Under the left arm of a pod docking stage goes a gusset that keeps the arm from sagging when a 90 N pod stands in its outer position. The arm is 12 mm thick and 70 mm wide, and is held to an upright back plate by two screws at mid-thickness; the plate continues 59 mm below the arm's underside, and the gusset meets both at a right angle, flush with the arm's outer edge. A guide block 34.7 mm long presses on the arm with 71 N, centred 250 mm from the plate, and the moment at the arm's root is 15.4 N m; cables are to be tied near the gusset's front end, the place is a cleanroom aisle, and 300 pieces are needed a year.

Alone, the arm would pry on screws only 6 mm above its lower edge: 15.4 / 0.006 = 2,570 N. The gusset's foot bears on the back plate 44 mm below those screws, which cuts the pull to 15.4 / 0.044 = 350 N.

It is a wedge, as the bending moment falls towards the front: 38 mm deep at the plate and 8 mm at the tip. Its length of 235 mm brings it just under the rear end of the loaded guide block, at 250 − 17 = 233 mm.

The 10 mm thickness takes an M5 thread in the root edge and two M4 threads in the top edge. The front one sits 60 mm back from the tip, where the wedge is 15.7 mm deep and covers the hole's 9.6 mm.

Two 4 mm holes near the tip take cable ties. It is milled from 6061-T6, with both bearing edges in one set-up to keep them square.

The part in build123d (millimetres):

```python
"""Long gusset, drawn in its place on the stage: the back plate's front face is at y = -15, the arm's underside at z = -37 and its outer edge at x = -190. The tip points to -y."""

import math
from typing import NamedTuple
from build123d import *

RIGHT = (1, 0, 0)
FRONT = (0, -1, 0)
UP = (0, 0, 1)
DOWN = (0, 0, -1)
ORIGIN, SIDES, CUT = (0, 0, 0), (-1, 1), Mode.SUBTRACT
GUIDE_12 = dict(w=12, h=8, pitch=25, block_w=27, block_l=34.7, top=13, under=3, holes=(20, 15))
DOCK_T = 12
SUPPORT_TOP = -DOCK_T - GUIDE_12["top"]
SUPPORT_T = 12
SUPPORT_OUTER = 190
GUSSET_END = {-1: -250, 1: -150}
GUSSET_TIP = {-1: 8, 1: 22}
GUSSET_T = 10
GUSSET_ROOT = -75
TIE_HOLE, GUSSET_HOLES = 4, {s: [(s * SUPPORT_OUTER, GUSSET_END[s] + y, SUPPORT_TOP - SUPPORT_T - 4) for y in (7, 19)] for s in SIDES}
STAGE_T = 15
GUSSET_EYE = (15, 18)
GUSSET_EYE_AT = (-32, -50)
THREAD_PITCH = {2: 0.4, 3: 0.5, 4: 0.7, 5: 0.8, 6: 1, 8: 1.25}


class Screws(NamedTuple):
    """A pattern of like screws: where their heads bear, the way they point, the length that they pass freely, and how deep the heads are sunk."""
    kind: str
    d: float
    length: float
    seats: list
    way: tuple
    grip: float
    sunk: float = 0

    def at(self, *places):
        """The pattern at each of these places, which are all turned alike."""
        way = (places[0] * Pos(self.way)).position - places[0].position
        return self._replace(seats=[tuple((p * Pos(s)).position) for p in places for s in self.seats], way=tuple(way))

    def seen_from(self, place):
        return self.at(place.inverse())

    def mouths(self):
        return [Vector(s) + Vector(self.way) * self.grip for s in self.seats]


def facing(at, way, across=None):
    """A place at a point, its z along way."""
    return Plane(origin=at, x_dir=across, z_dir=way).location


SUPPORT_SCREWS = {s: Screws("Cap", 5, 20, [(s * x, -6, SUPPORT_TOP - SUPPORT_T / 2) for x in (132, 180)], FRONT, STAGE_T - 6, 6) for s in SIDES}
GUSSET_ROOT_SCREW = {s: SUPPORT_SCREWS[s]._replace(seats=[(s * (SUPPORT_OUTER - GUSSET_T / 2), -6, -66)]) for s in SIDES}
GUSSET_SCREWS = {s: Screws("Cap", 4, 12, [(s * (SUPPORT_OUTER - GUSSET_T / 2), y, SUPPORT_TOP - 7) for y in (-60, GUSSET_END[s] + 60)], DOWN, 5, 7) for s in SIDES}


def rounds(d, length, points=(ORIGIN,), way=UP, mode=Mode.ADD):
    with Locations(*[facing(p, way) for p in points]):
        Cylinder(d / 2, length, align=(Align.CENTER, Align.CENTER, Align.MIN), mode=mode)


def drill(d, depth, points=(ORIGIN,), way=UP):
    rounds(d, depth, points, way, CUT)


def outline(*corners):
    """A sketch through corners (u, v) or (u, v, radius)."""
    with BuildSketch() as sketch:
        with BuildLine():
            Polyline(*[c[:2] for c in corners], close=True)
        make_face()
        for u, v, radius in (c for c in corners if len(c) == 3):
            fillet(sketch.vertices().sort_by_distance((u, v, 0))[0], radius)
    return sketch.sketch


def slots(w, h, *centres):
    with BuildSketch() as sketch:
        with Locations(*centres or [(0, 0)]):
            SlotOverall(max(w, h), min(w, h), rotation=90 * (h > w))
    return sketch.sketch


def along_x(sketch, x0, x1, mode=Mode.ADD):
    """Extrudes a sketch in (y, z)."""
    extrude(Plane.YZ.offset(min(x0, x1)) * sketch, abs(x1 - x0), dir=RIGHT, mode=mode)


def thread_depth(screws):
    return math.ceil(2 * (screws.length - screws.grip + 1.5 * THREAD_PITCH[screws.d])) / 2


def tap(screws, through=0):
    """Tapped holes: through a wall of that thickness, or blind with the drill's run-out below the thread."""
    drill(screws.d, through or thread_depth(screws), screws.mouths(), screws.way)
    if not through:
        pitch = THREAD_PITCH[screws.d]
        drill(screws.d - pitch, thread_depth(screws) + 1.5 * pitch, screws.mouths(), screws.way)


s = -1

top, end, faces = SUPPORT_TOP - SUPPORT_T, GUSSET_END[s], (s * SUPPORT_OUTER, s * (SUPPORT_OUTER - GUSSET_T))
with BuildPart() as part:
    along_x(outline((-STAGE_T, top), (end, top), (end, top - GUSSET_TIP[s], 2), (-STAGE_T, GUSSET_ROOT)), *faces)
    along_x(slots(*GUSSET_EYE, GUSSET_EYE_AT), *faces, CUT)
    drill(TIE_HOLE, GUSSET_T, GUSSET_HOLES[s], (-s, 0, 0))  # for cable ties
    tap(GUSSET_ROOT_SCREW[s])
    tap(GUSSET_SCREWS[s])

result = part.part
```
